In a pneumatic gripper this piece turns the piston's 9 mm lift along Z into 4 mm of opening at two opposed jaws, and pulls them shut with up to 1,035 N from the piston. Each jaw reaches in with a pair of hooks, 5.4 mm apart in an 11.8 mm wide recess, whose faces pass X 2.04 and 5.56 at Z 55.3 and slope outward 4 in 9 going down; the recess's back runs parallel to them through X 9.5 at Z 55.3. The jaws' undersides are at Z 47.7, the body's floor below at Z 46.2 in a well 31 mm long in X and 12 mm wide, and a cover at Z 64.8 must stay clear at full lift. Below, it runs greased in a 10 mm bore from Z 32 to 46.2 through a seal ring of 9.5 mm bore, and ends at Z 13.5 in the piston, in a socket 3 mm deep with flats 8.06 mm apart under a 10 mm seat with a second such ring at Z 20.3, where an M6 screw comes up to Z 22.5.

The jaws have to be pushed and pulled, so the roof-shaped head has a slanted groove in each side for each jaw, 3.6 mm wide. A 5 mm web between the grooves carries the pull: 1,035 x 2.25 / 2 = 1,164 N per jaw over 5 x 8.8 mm is 26 MPa. The head's top at Z = 55.3 rises to 64.3, still 0.5 mm under the cover.

Head and rod are one piece, so no joint can work loose between them. It is milled from 16MnCr5, case-hardened, and ground on the rod and in the grooves. The M6 thread at the lower end is kept out of the hardening so that it stays tough.

The rod is 9.94 mm. Its end steps down to a 9.3 mm tang with two flats 8 mm apart, which stop the piston turning under the screw's torque. A 15 degree cone above the tang leads the rod through both seal rings without cutting them.

CAD program (CadQuery, mm):

```python
"""Wedge hook. Roof-shaped head with a slanted groove for each of the jaws' hooks, on its rod."""

import math
import cadquery as cq

LEAD_IN, EDGE = 0.3, 0.2
TAP_DRILL = {2: 1.6, 2.5: 2.05, 3: 2.5, 4: 3.3, 5: 4.2, 6: 5}
DRILL_POINT = 140
JAW_STROKE = 4
PISTON_STROKE = 9
SLOPE = JAW_STROKE / PISTON_STROKE
WEDGE_W, WEB_W, WEDGE_Z0, WEDGE_Z1, WEDGE_L = 11.4, 5, 46.5, 55.3, 25.4
CORE_X, HOOK_T, SLIDE_T = 2, 3.6, 3.6
FLARE_H = 0.6  # the grooves open out toward the hooks
ROD_BORE, ROD_PLAY, ROD_Z0, ROD_THREAD, ROD_DRILLED = 10, 0.06, 13.5, 10.5, 12.5
ROD_D = ROD_BORE - ROD_PLAY
TANG_D = 9.3
TANG_W = 8
TANG_L = 3
CONE_L = 1.2  # from the tang up to the rod, 15 degrees, to pass the rings


def tapped(size, thread, drilled, mouth=EDGE):
    """A blind tapped hole."""
    radius, drill = size / 2, TAP_DRILL[size] / 2
    tip = drilled + drill / math.tan(math.radians(DRILL_POINT / 2))
    outline = [(0, 0), (radius + mouth, 0), (radius, mouth), (radius, thread), (drill, thread), (drill, drilled), (0, tip)]
    return cq.Workplane("XZ").polyline(outline).close().revolve(360, (0, 0, 0), (0, 1, 0))


def slant(x, z):
    """Where the wedge face that passes x at the top of the head lies at height z."""
    return x + (WEDGE_Z1 - z) * SLOPE


def groove_outline():
    """The corners (x, z) of one of the wedge's grooves, flared at its lower mouth."""
    sides = [[(slant(x + way * LEAD_IN, WEDGE_Z0), WEDGE_Z0), *[(slant(x, z), z) for z in (WEDGE_Z0 + FLARE_H, WEDGE_Z1)]]
             for x, way in ((CORE_X, -1), (CORE_X + HOOK_T, 1))]
    return sides[1] + sides[0][::-1]


def wedge_outline():
    """The corners (x, z) of the wedge's roof-shaped head."""
    top = CORE_X + HOOK_T + SLIDE_T
    side = [(WEDGE_L / 2, WEDGE_Z0), (WEDGE_L / 2, WEDGE_Z1 - (WEDGE_L / 2 - top) / SLOPE), (top, WEDGE_Z1)]
    return side + [(-x, z) for x, z in reversed(side)]


def rod_profile():
    """The corners (r, z) of the rod, from the tang's end up to the head."""
    tang_z = ROD_Z0 + TANG_L
    return [(TANG_D / 2 - LEAD_IN, ROD_Z0), (TANG_D / 2, ROD_Z0 + LEAD_IN), (TANG_D / 2, tang_z + LEAD_IN), (ROD_D / 2, tang_z + LEAD_IN + CONE_L), (ROD_D / 2, WEDGE_Z0)]


grooves = (
    cq.Workplane("XZ", origin=(0, -WEB_W / 2, 0))
    .polyline(groove_outline()).close()
    .polyline([(-x, z) for x, z in groove_outline()]).close()
    .extrude(WEDGE_W)
)
wedge = (
    cq.Workplane("XZ")
    .polyline(wedge_outline()).close()
    .extrude(WEDGE_W / 2, both=True)
    .faces("<Z").edges("|X").chamfer(LEAD_IN)
    .cut(grooves)
    .cut(grooves.mirror("XZ"))
)

# Rod, with the two flats of its tang
flats = (
    cq.Workplane("XY", origin=(0, 0, ROD_Z0))
    .pushPoints([(0, side * (TANG_W + TANG_D) / 2) for side in (1, -1)])
    .box(TANG_D, TANG_D, TANG_L + LEAD_IN, centered=(True, True, False))
)
rod = (
    cq.Workplane("XZ")
    .polyline([(0, ROD_Z0), *rod_profile(), (0, WEDGE_Z0)]).close()
    .revolve(360, (0, 0, 0), (0, 1, 0))
    .cut(flats)
    .cut(tapped(6, ROD_THREAD, ROD_DRILLED).translate((0, 0, ROD_Z0)))
)

result = wedge.union(rod)
```
